A vacuum pump blows gas and oil out through a row of round ports. Each port needs a flap that opens by itself and shuts against back flow. Distances run from the edge of the flap's clamp toward the port.

- The port is 20 mm across, with its middle at 44 mm. Ports stand 36 mm apart, side by side.
- The flat iron seat runs from -38 to 59 mm.
- Two M6 screws at -14 and -28 mm hold the flap under a steel stop, which rises at 4° from the clamp edge.
- It opens 73 times a second, day and night, at no more than 0.15 bar.
- Shut, it bears 1.7 bar over the port.
- Hot mineral oil and damp air, up to 120 °C.
- 1,600 a year.

Seventy-three beats a second make this a fatigue part, so I take stainless spring steel 301, laser cut, and polish the edges where cracks would start.

Thickness has to suit both states. At 0.4 mm, 1.7 bar over the port bends the shut reed to about 1.24 x 0.17 x 10² / 0.4² = 130 N/mm². At 0.2 mm that would be four times as much. Open, the tip meets the stop with the port's middle lifted 2.7 mm, and the root sees 1.5 x 190,000 x 0.4 x 2.7 / 44² = 160 N/mm². That takes about 2.7 N, or 0.09 bar on the port.

The strip is 28 mm wide and ends at 58 mm, so it laps the port by 4 mm at both sides and at the tip, and leaves 8 mm to its neighbour. The free corners have a radius of 12 mm. Two 6.6 mm holes in the 36 mm tail keep it from turning.

The model, in CadQuery:

```python
"""Reed. Stainless spring strip with rounded edges; origin where it leaves its clamp"""

import cadquery as cq

CLEAR = {3: 3.4, 4: 4.5, 5: 5.5, 6: 6.6, 8: 9, 10: 11, 12: 14.5}
REED_W = 28
REED_T = 0.4
REED_FREE = 58
REED_TAIL = 36
REED_HOLES = (-14, -28)

result = (
    cq.Workplane("XY")
    .center(0, (REED_FREE - REED_TAIL) / 2)
    .rect(REED_W, REED_FREE + REED_TAIL)
    .extrude(REED_T)
    .edges("|Z and <Y")
    .fillet(3)
    .edges("|Z and >Y")
    .fillet(12)
    .cut(
        cq.Workplane("XY")
        .pushPoints([(0, y) for y in REED_HOLES])
        .circle(CLEAR[6] / 2)
        .extrude(REED_T)
    )
)
```
